A fairing is needed for the front of an aircraft's right boom, round a 20 mm square aluminium tube. From the front lift motor's axis, x forward, and the tube's axis, it reaches from the next fairing at x = −190 (42 mm across, behind a 1.5 mm gap, with a sliding lap 8 mm long) to a nose cap at 146 (35 mm across). The motor's 38 mm bell turns below, its top edge 24 mm under the axis, and needs cooling air. A 12 mm nut sleeve passes through the top, under a 20 mm head 22 mm up. The canard's root seats 22 mm inboard, with M4 screws in 6 mm bushes at x = 128 and 84, 0.3 and 3.6 mm below the axis, and a servo lead between them at x = 106, 3.7 mm below. The lead runs aft on the tube's inboard side, and the motor's three 2.1 mm wires on its outboard side. It works from 0 to 40 °C; 12 a year.

Nylon grows about 87 × 10⁻⁶ per degree more than the aluminium inside it. Over the 274 mm from the rear canard screw to the back joint, that is 0.5 mm for 20 °C. The shell is therefore fixed only at the canard, and its three 1 mm frames slide on the tube through a 20.4 mm square way. The nut's sleeve gets a 15 mm hole for the same reason, which its 20 mm head still covers.

Sintered PA12 gives the double curve and the frames in one piece, with a 0.8 mm skin. Beside the motor the boom swells by 7 mm each side and runs down into a flared foot. Its lip hides the top 4 mm of the bell with about 1.5 mm of room, and slots 12 mm wide, fore and aft, let air through.

Flat pads meet the canard and the screw side. Bosses of 10 mm surround the bushes, which take the clamping force, and a 10 mm hole passes the lead.

The model, in CadQuery:

```python
"""Boom front right, drawn as the left one and mirrored at the end.

x forward, y to the left, z up, from the tube's axis; x = 0 lies 440 behind the front lift motor's axis.
"""

import math
import cadquery as cq

FAR = 1200                                      # reach of a cutting body
SKIN = 0.8
WEB = 1.0                                       # thickness of the frames
BOND = 0.2                                      # play round the tube; glue line round the bushes
SEAM = 0.3                                      # gap under the cap's head
PLUG_SIZES = {"servo": (8, 4.6, 14)}
BOOM_Y, BOOM_Z, BOOM_R = 300, 310, 21
ROTOR_PITCH = 440
BOOM_TAIL = -626
BOOM_JOINTS = (586, 250, -64, -290)             # nose cap, front, middle and saddle shells end here
LAP = 8
BOOM_TAPER = [(BOOM_TAIL, 17), (-530, 19.6), (-440, BOOM_R), (470, BOOM_R), (545, 19.8), (586, 17.4)]     # x, radius
SWELL, SWELL_LENGTH = 7, 64                     # each side of a lift motor
PEDESTAL_Z, PEDESTAL_FLARE = 282, (23, 24)      # its lip; radii at the boom's keel and inside the boom
SHELL_FLOAT = 1.5                               # round a cap's sleeve, and round the top of a bell, which turns inside the lip
PEDESTAL_VENT = (12, 5.5)                       # fore and aft, for the motor's cooling air
CAP_Z = 332
CAP_D = 20
CANARD_APEX, CANARD_INCIDENCE, CANARD_SWEEP = (619, 0, 313), 4.5, 7
CANARD_CHORD = 102
CANARD_CAMBER = 1
CANARD_SPAN = 278                               # centre to the boom's pad
CANARD_SCREWS = (-51, -95)                      # behind the apex
BUSH_D = 6
TUBE = 20
ELEVATOR_HINGE = (-66.5, 222, 0.8)
SERVO = (23.5, 17, 8)
SERVO_PLUG_AT = (28, 24)                        # x, and y of its near end: it lies on the cover beside the servo
BELL_D = 38
SLEEVE_D = 12
ESC = (30, 5.5, 12)


def sin(degrees):
    return math.sin(math.radians(degrees))


def cos(degrees):
    return math.cos(math.radians(degrees))


def between(a, b, share):
    return tuple(u + (v - u) * share for u, v in zip(a, b))


def blend(rows, count):
    """Rows at even steps, on curves that pass through the given rows and never overshoot them."""
    steps = [b[0] - a[0] for a, b in zip(rows, rows[1:])]
    rates = [[(v - u) / h for u, v in zip(a, b)] for a, b, h in zip(rows, rows[1:], steps)]
    slopes = [rates[0], *([2 * p * q / (p + q) if p * q > 0 else 0 for p, q in zip(a, b)] for a, b in zip(rates, rates[1:])), rates[-1]]
    out = []
    for i in range(count):
        s, k = i * sum(steps) / (count - 1), 0
        while k < len(steps) - 1 and s > steps[k]:
            s, k = s - steps[k], k + 1
        t, h = s / steps[k], steps[k]
        out.append(tuple((1 + 2 * t) * (1 - t) ** 2 * a + t * (1 - t) ** 2 * h * p + t * t * (3 - 2 * t) * b + t * t * (t - 1) * h * q
                         for a, b, p, q in zip(rows[k], rows[k + 1], slopes[k], slopes[k + 1])))
    return out


def row_at(rows, place):
    """The row at that place, on straight lines between the given ones."""
    for a, b in zip(rows, rows[1:]):
        if place <= b[0] or b is rows[-1]:
            return between(a, b, (place - a[0]) / (b[0] - a[0]))


def rods(d, points, y):
    """Cylinders across the boom at points (x, z), between two values of y."""
    return cq.Workplane("XZ", origin=(0, y[0], 0)).pushPoints(points).circle(d / 2).extrude(y[0] - y[1])


def oval(x, half, r, points=20):
    """An elliptic section across x. Its seam lies on the keel."""
    spots = [cq.Vector(x, half * sin(360 * k / points), -r * cos(360 * k / points)) for k in range(points)]
    return cq.Wire.assembleEdges([cq.Edge.makeSpline(spots, periodic=True, parameters=list(range(points + 1)))])


def camber_line(share):
    """Height of the mean line, 1 at its crest at 40% of the chord."""
    return 1 - ((share - 0.4) / (0.4 if share < 0.4 else 0.6)) ** 2


def boom_body(x0, x1, wall=0.0):
    """A length of boom about its own axis, swelling at the lift motor."""
    taper, sections, count = blend(BOOM_TAPER, 200), [], round((x1 - x0) / 14)
    for k in range(count + 1):
        x = x0 + (x1 - x0) * k / count
        r, off = row_at(taper, x)[1] - wall, abs(x - ROTOR_PITCH)
        sections.append(oval(x, r + SWELL * cos(90 * min(off / SWELL_LENGTH, 1)) ** 2, r))
    return cq.Workplane(obj=cq.Solid.makeLoft(sections))


def pedestal(wall=0.0):
    """The flared foot under a boom, round the top of a lift motor, which hangs from the tube."""
    low, lip, (waist, top) = PEDESTAL_Z - BOOM_Z, BELL_D / 2 + SHELL_FLOAT + SKIN, PEDESTAL_FLARE
    return (
        cq.Workplane("XZ")
        .moveTo(0, low - wall)
        .lineTo(lip - 1.2 * wall, low - wall)
        .threePointArc((waist - wall, low + 9), (top - wall, low + 24))
        .lineTo(0, low + 24)
        .close()
        .revolve(360, (0, 0, 0), (0, 1, 0))
        .rotate((0, 0, 0), (0, 0, 1), 45)
        .translate((ROTOR_PITCH, 0, 0))
    )


def canard_screw(k):
    """Where a screw enters the left root, in the canard's own axes."""
    share = (-CANARD_SCREWS[k] - CANARD_SPAN * sin(CANARD_SWEEP) / cos(CANARD_SWEEP)) / CANARD_CHORD
    return (CANARD_SCREWS[k], CANARD_SPAN, round(CANARD_CAMBER * camber_line(share), 1))


def boom_frames(places):
    """Bulkheads that sit on the tube, with ways for the cables and plugs beside it."""
    low, high = -ESC[2] / 2 - 1, TUBE / 2 + BOND
    ways = cq.Workplane(origin=(0, 0, low)).rect(2 * FAR, 3 * FAR).extrude(high - low)
    return cq.Workplane().pushPoints([(x, 0) for x in places]).box(WEB, 2 * FAR, 2 * FAR).cut(ways)


def boom_point(local):
    """A point of the canard, as x and z in the left boom's axes."""
    canard = cq.Location(CANARD_APEX, (0, 1, 0), -CANARD_INCIDENCE)
    x, _, z = (canard * cq.Location(local)).toTuple()[0]
    return (x, z - BOOM_Z)


PAD_IN, PAD_OUT, SCREW_SEAT = CANARD_SPAN - BOOM_Y, 21, 16.5     # y of the canard's pad, the outer pad and the screws' heads
SERVO_LEAD_Z, LEAD_CHORD = (PLUG_SIZES["servo"][1] - SERVO[2]) / 2 - 0.1, ELEVATOR_HINGE[0] + SERVO_PLUG_AT[0]
ELEVATOR_LEAD = ((LEAD_CHORD - CANARD_SPAN * sin(CANARD_SWEEP)) / cos(CANARD_SWEEP), CANARD_SPAN, ELEVATOR_HINGE[2] + SERVO_LEAD_Z)


def canard_pad(front, back, y):
    """An oval face on the boom's flank, between two places along the canard's chord."""
    return (
        cq.Workplane("XZ", origin=(0, y[0], 0))
        .center((front + back) / 2, 0.5)
        .slot2D(front - back, 19)
        .extrude(y[0] - y[1])
        .rotate((0, 0, 0), (0, 1, 0), -CANARD_INCIDENCE)
        .translate((CANARD_APEX[0], 0, CANARD_APEX[2] - BOOM_Z))
    )


x1, x0 = BOOM_JOINTS[:2]
screws = [boom_point(canard_screw(k)) for k in (0, 1)]
lead = boom_point(ELEVATOR_LEAD)
tube_way = cq.Workplane("YZ").rect(TUBE + 2 * BOND, TUBE + 2 * BOND).extrude(FAR)

# One length of fairing with its lift station. It is bonded to the tube at the canard's bosses only, and its frames slide as the nylon grows.
room = boom_body(x0 - 1, x1 + 1, SKIN).union(pedestal(SKIN)).cut(boom_frames((x0 + LAP + 4, 350, 490)))
shell = boom_body(x0, x1).union(pedestal()).cut(room)
cap_seat = cq.Workplane(origin=(ROTOR_PITCH, 0, BOOM_R - 4)).circle(CAP_D / 2).extrude(CAP_Z - BOOM_Z - SEAM - (BOOM_R - 4))
# The cap's head covers a hole that leaves the shell its float
sleeve_way = cq.Workplane(origin=(ROTOR_PITCH, 0, 0)).circle(SLEEVE_D / 2 + SHELL_FLOAT).extrude(30)
vent = cq.Workplane(origin=(ROTOR_PITCH, 0, PEDESTAL_Z - BOOM_Z + PEDESTAL_VENT[1])).rect(60, PEDESTAL_VENT[0]).extrude(-FAR)
shell = shell.union(cap_seat).cut(tube_way).cut(sleeve_way).cut(vent)

# The canard's pads and bosses
hollow = boom_body(x0, x1 + 1, SKIN / 2)
shell = (
    shell
    .union(canard_pad(-33.5, -141, (PAD_IN, -8)).cut(hollow))
    .union(canard_pad(-33.5, -110, (8, PAD_OUT)).cut(hollow))
    .union(rods(10, screws, (PAD_IN + 1, PAD_OUT - 1)))
    .cut(tube_way)
    .cut(rods(BUSH_D + 2 * BOND, screws, (-30, 30)))
    .cut(rods(8, screws, (SCREW_SEAT, 30)))
    .cut(rods(10, [lead], (-30, 0)))
)

result = shell.mirror("XZ")
```
